Two of these connect a glass lifter's arm to the yoke it tilts on, one each side; I'd like one part for both. Datum is the tilt axis, x toward the crane hook, y up with the arm lying level. The arm is a 50 mm square steel tube, its underside at y = 92, its end mitred from x = 63 below to x = 105 above. You lie against its side.

You carry a fixed 25 mm tilt pin at the datum, which mustn't turn but must come out for repairs. A 20 mm latch shaft turns at x = 121, y = 60. A stop pin with an M14 × 1.5 thread, replaceable from outside, sits at x = 27, y = -5, and an M8 spring post at x = 91, y = 116. With a full pane upright, each side takes 6.2 kN at the tilt pin and 8.8 kN at the latch shaft. Both sides must line up. 600 a year.

All the interfaces lie in one plane, so a flat plate does it: 15 mm S355, laser-cut and welded to the arm's side. The profile reaches up the tube's full 50 mm height, which gives the weld length on several edges.

Thickness suits the holes more than the stress. The latch shaft bears with 8,800 / (20 × 15) = 29 MPa and the tilt pin with 17 MPa, while 15 mm gives the M14 × 1.5 hole ten turns of thread. Rounded bosses of 28, 18 and 14 mm radius surround pin, shaft and stop. Straight tangents and a broad web join them, so no narrow neck carries the latch load.

Welding would pull finished holes out of line. They are cut small, then drilled, reamed and tapped through both cheeks once the arm is welded. An M6 hole from the edge to the tilt pin takes a set screw, which stops the pin turning and still lets it out. It lies at mid-thickness and all the other holes go through, so the same part fits either side.

The part in CadQuery (millimetres):

```python
"""Cheek. Its origin lies on the tilt axis and Y is up, but X runs away from the crane hook, so the brief's x values are negative here."""

from math import acos, atan2, cos, degrees, hypot, radians, sin
import cadquery as cq

TILT_Y = -44
TILT_Z = 108
TILT_PIN_D = 25
SET_SCREW = 6
STOP_R = 27
STOP_ANGLE = 190
STOP_THREAD = (14, 1.5, 12.5)
STOP_BOSS_R = 14
ARM_W = 50
ARM_TOP = 250
CHEEK_T, CHEEK_R, CHEEK_TOP = 15, 28, (143, 220)
LATCH_Y, LATCH_Z, LATCH_D, LATCH_BOSS_R = -165, 168, 20, 18
CRANK_L = 30
ANCHOR_Z = 224
ANCHOR_THREAD = 8


def polar(r, angle, at=(0, 0)):
    return at[0] + r * cos(radians(angle)), at[1] + r * sin(radians(angle))


def outline(t, *corners):
    """A plate through corners (x, y), or (x, y, r) where the corner is rounded."""
    shape = cq.Workplane("XY").polyline([c[:2] for c in corners]).close().extrude(t)
    for x, y, r in (c for c in corners if len(c) == 3):
        shape = shape.edges(cq.selectors.NearestToPointSelector((x, y, t / 2))).fillet(r)
    return shape


def side(y, z):
    """Yoke, cheeks and latch are drawn from the side, about the tilt pin."""
    return y - TILT_Y, z - TILT_Z


LATCH_AT = side(LATCH_Y, LATCH_Z)
STOP_AT = polar(STOP_R, STOP_ANGLE)
ANCHOR_AT = side(LATCH_Y + CRANK_L, ANCHOR_Z)
CHEEK_BORES = (((0, 0), TILT_PIN_D), (LATCH_AT, LATCH_D))


def tangent_link(r0, to, r1, t):
    """Two circles, about the origin and about a point, and the straight sides that touch both."""
    turn = degrees(acos((r0 - r1) / hypot(*to)))
    way = degrees(atan2(to[1], to[0]))
    left, right = way + turn, way - turn
    return (
        cq.Workplane("XY")
        .moveTo(*polar(r0, left))
        .threePointArc(polar(r0, way + 180), polar(r0, right))
        .lineTo(*polar(r1, right, to))
        .threePointArc(polar(r1, way, to), polar(r1, left, to))
        .close()
        .extrude(t)
    )


under = ARM_TOP - ARM_W
web = outline(
    CHEEK_T,
    polar(CHEEK_R, 40),
    (*side(-CHEEK_TOP[0], ARM_TOP), 5),
    (*side(-CHEEK_TOP[1], ARM_TOP), 2),
    (*side(-CHEEK_TOP[1], under), 5),
    (*side(LATCH_Y - 32, under), 8),
    polar(LATCH_BOSS_R, 200, LATCH_AT),
    STOP_AT,
)
stop_to_latch = (LATCH_AT[0] - STOP_AT[0], LATCH_AT[1] - STOP_AT[1])
cheek = web.union(tangent_link(CHEEK_R, STOP_AT, STOP_BOSS_R, CHEEK_T)).union(
    tangent_link(STOP_BOSS_R, stop_to_latch, LATCH_BOSS_R, CHEEK_T).translate((*STOP_AT, 0))
)
for at, d in (*CHEEK_BORES, (STOP_AT, STOP_THREAD[0]), (ANCHOR_AT, ANCHOR_THREAD)):
    cheek = cheek.cut(cq.Workplane("XY").moveTo(*at).circle(d / 2).extrude(CHEEK_T))
cheek = cheek.cut(cq.Workplane("YZ").moveTo(0, CHEEK_T / 2).circle(SET_SCREW / 2).extrude(CHEEK_R))

result = cheek
```
